- Base of a 4U rack cooling unit. It lies on the rack's rails along both sides, carries everything (51 kg filled) and catches leaks: 1.5 l before the drain runs.
- Datum: x from the middle, y from the rear face, z from the underside, mm.
- Cover: inner faces 433 apart; M3 screws each side at y 20, 251, 482, 713, 944, z 15.
- Rear panel, inner face y 1.5: M4 at x ±102, z 12.5; a 5.5 earth collar protrudes at x -200, z 16.
- Front frame, inner face y 952.5: M4 at x 0, ±150, z 12.5.
- Drain barb, 12 across, bore 7: rear, x 132, z 10.5.
- M5 floor fixings (x, y): (-184.8 and -114.8, at 460 and 670), (-30, 879), (135, 879), (6, 761), (-73, 528.6), (-7, 672.6), (19, 528.6), (85, 672.6), (-205 and 20, at 90 and 270), (-116, 56); post (205, 545).
- Three ribs, 422 x 30, stiffen the floor.
- 500 a year.

The tray must be a floor, a frame and a basin at once. I fold it from one 1.5 mm sheet of 304 stainless, turret punched, 433 x 951 mm outside, so that it fits between the cover's sides and between the end walls.

The side walls stand 23 mm high and the end walls 19 mm. Liquid reaches the drain's bore at z 7, which is 5.5 mm above the floor. 5.5 x 430 x 948 mm is 2.2 l; ribs, feet and leak rope take about 0.3 l of that, so 1.9 l stays.

Each fold has an outside radius of 3 mm, so the walls stop 3 mm short of the corners. A small square post welded into each gap closes the pan.

Plain 1.5 mm sheet gives an M3 screw only three turns. Drawn collars lengthen the thread to 2.7 mm, over five turns. The floor has 5 mm holes for clinched studs, which leave no loose screw heads underneath on the rails. The rear wall is notched from z 12.5 upward to clear the earth collar, 5.5 mm above the level at which the drain starts to run.

The part in FreeCAD (millimetres):

```python
"""Tray."""

import math

import FreeCAD as App
import Part
from FreeCAD import Vector

SIDES = (-1, 1)
COLLAR_H = {2: 0.8, 2.5: 1, 3: 1.2, 4: 1.3}
WIDTH = 435
DEPTH = 954
COVER_T = 1
SHEET_T = 1.5
BRACKET_T = 2
HALF = WIDTH / 2 - COVER_T
BEND = 2 * SHEET_T
FLOOR, TRAY_SIDE, TRAY_LIP, CORNER = SHEET_T, 23, 19, BEND  # a welded pan, closed by a square post at each corner
COVER_SCREW_Y = [20 + 231 * i for i in range(5)]
COVER_SCREW_LOW = 15
SCREW_ROW_LOW = 12.5
LIP_SCREWS = [(s * 102, SCREW_ROW_LOW) for s in SIDES]
EARTH_HOLE, EARTH_NOTCH = (-200, 16), 7  # the pan's lip is notched round its collar
FRONT_LOW = [(x, SCREW_ROW_LOW) for x in (-150, 0, 150)]
TRAY_DRAIN = (132, 10.5)
BARB_D = 12
STUB_L = 32
CHECK_L = 52
GASKET_GAP = 1.6
HX = (110, 526, 140)
HX_LEFT = -204
HX_Y = 585
HX_PITCH = 470
HX_X = HX_LEFT + HX[0] / 2
COLD_Y = HX_Y + HX_PITCH / 2
CRADLE_Y = (460, 670)
CRADLE_STUD = 35
SHIM = (12, 6.4, 1.6)
CRADLE_X = HX_X - SHIM[2] / 2
PUMP_X = (-40, 52)
PUMP_L = 180
PUMP_FOOT = 4
PUMP_STUDS = [(s * 33, s * 72) for s in SIDES]
HEADER_Y = 410
HEADER_SET_IN = 15
CHECK_Y = HEADER_Y + HEADER_SET_IN + STUB_L
PUMP_Y = CHECK_Y + CHECK_L + GASKET_GAP + PUMP_L / 2
FOOT_OFFSET = 36
FOOT_STUD = 23
TANK_FEET = [(-30, 1), (135, 1), (6, -1)]  # x, side
VESSEL_PORT = (150, COLD_Y, 62)
CLIP_POST = (7.1, 15)
CLIP_TAB = 55
CLIP_AT = (VESSEL_PORT[0] + CLIP_TAB, 545)
CARRIER_X = -92.5
CARRIER_Y = 180
CARRIER_W = 204
CARRIER_STUDS = [(s * (CARRIER_W / 2 + 10.5), k * 90) for s in SIDES for k in SIDES]
EARTH_STUD = (-116, 56)
WASHER = (10, 5.3, 1)
FLOATING = ([(x, COLD_Y + side * (FOOT_OFFSET + FOOT_STUD), BRACKET_T + WASHER[2]) for x, side in TANK_FEET]
            + [(x + dx, PUMP_Y + dy, PUMP_FOOT + WASHER[2]) for x in PUMP_X for dx, dy in PUMP_STUDS])
STUDS = ([(CRADLE_X + s * CRADLE_STUD, y, BRACKET_T) for y in CRADLE_Y for s in SIDES]  # x, y, what the nut clamps
         + FLOATING + [(CARRIER_X + x, CARRIER_Y + y, SHEET_T + COVER_T * (x > 0 or y > 0)) for x, y in CARRIER_STUDS] + [(*EARTH_STUD, WASHER[2])])

X, Y, Z = Vector(1, 0, 0), Vector(0, 1, 0), Vector(0, 0, 1)


def folded(across, along, start, end, t, left, right, height):
    """Channel of sheet of thickness t, open at the top, bent at an inside radius of t."""

    def at(u, v):
        return across * u + along * start + Z * v

    def line(a, b):
        return Part.LineSegment(at(*a), at(*b)).toShape()

    def arc(u, side, radius):
        k = radius * math.sqrt(0.5)
        return Part.Arc(at(u + side * radius, 2 * t), at(u + side * k, 2 * t - k), at(u, 2 * t - radius)).toShape()

    wire = Part.Wire([
        line((left, height), (left, 2 * t)),
        arc(left + 2 * t, -1, 2 * t),
        line((left + 2 * t, 0), (right - 2 * t, 0)),
        arc(right - 2 * t, 1, 2 * t),
        line((right, 2 * t), (right, height)),
        line((right, height), (right - t, height)),
        line((right - t, height), (right - t, 2 * t)),
        arc(right - 2 * t, 1, t),
        line((right - 2 * t, t), (left + 2 * t, t)),
        arc(left + 2 * t, -1, t),
        line((left + t, 2 * t), (left + t, height)),
        line((left + t, height), (left, height)),
    ])
    return Part.Face(wire).extrude(along * (end - start))


def holes(inward, d, places, depth):
    """Plugs that reach from the places on a face into the metal behind it."""
    return [Part.makeCylinder(d / 2, depth, place, inward) for place in places]


def collars(inward, d, places):
    """Drawn collars on the far side of a chassis sheet, for tapping."""
    return holes(inward, d + SHEET_T, places, SHEET_T + COLLAR_H[d])


tray = folded(X, Y, SHEET_T + CORNER, DEPTH - SHEET_T - CORNER, SHEET_T, -HALF, HALF, TRAY_SIDE)
tray = tray.fuse(folded(Y, X, CORNER - HALF, HALF - CORNER, SHEET_T, SHEET_T, DEPTH - SHEET_T, TRAY_LIP))
tray = tray.removeSplitter()
tray = tray.cut(holes(Y, BARB_D, [Vector(TRAY_DRAIN[0], 0, TRAY_DRAIN[1])], BEND))
tray = tray.cut(
    Part.makeBox(EARTH_NOTCH, 2 * BEND, EARTH_NOTCH,
                 Vector(EARTH_HOLE[0] - EARTH_NOTCH / 2, 0, EARTH_HOLE[1] - EARTH_NOTCH / 2))
)

tapped = [
    (Vector(-s, 0, 0), 3, [Vector(s * HALF, y, COVER_SCREW_LOW) for y in COVER_SCREW_Y])
    for s in SIDES
]
tapped += [
    (Vector(0, 1, 0), 4, [Vector(x, SHEET_T, z) for x, z in LIP_SCREWS]),
    (Vector(0, -1, 0), 4, [Vector(x, DEPTH - SHEET_T, z) for x, z in FRONT_LOW]),
]
for inward, d, places in tapped:
    tray = tray.fuse(collars(inward, d, places)).removeSplitter()
    tray = tray.cut(holes(inward, d, places, BEND))

tray = tray.cut(holes(-Z, 5, [Vector(x, y, FLOOR) for x, y, _ in STUDS], FLOOR))
tray = tray.cut(holes(-Z, CLIP_POST[0], [Vector(*CLIP_AT, FLOOR)], FLOOR))

result = tray.removeSplitter()
Part.show(result)
```
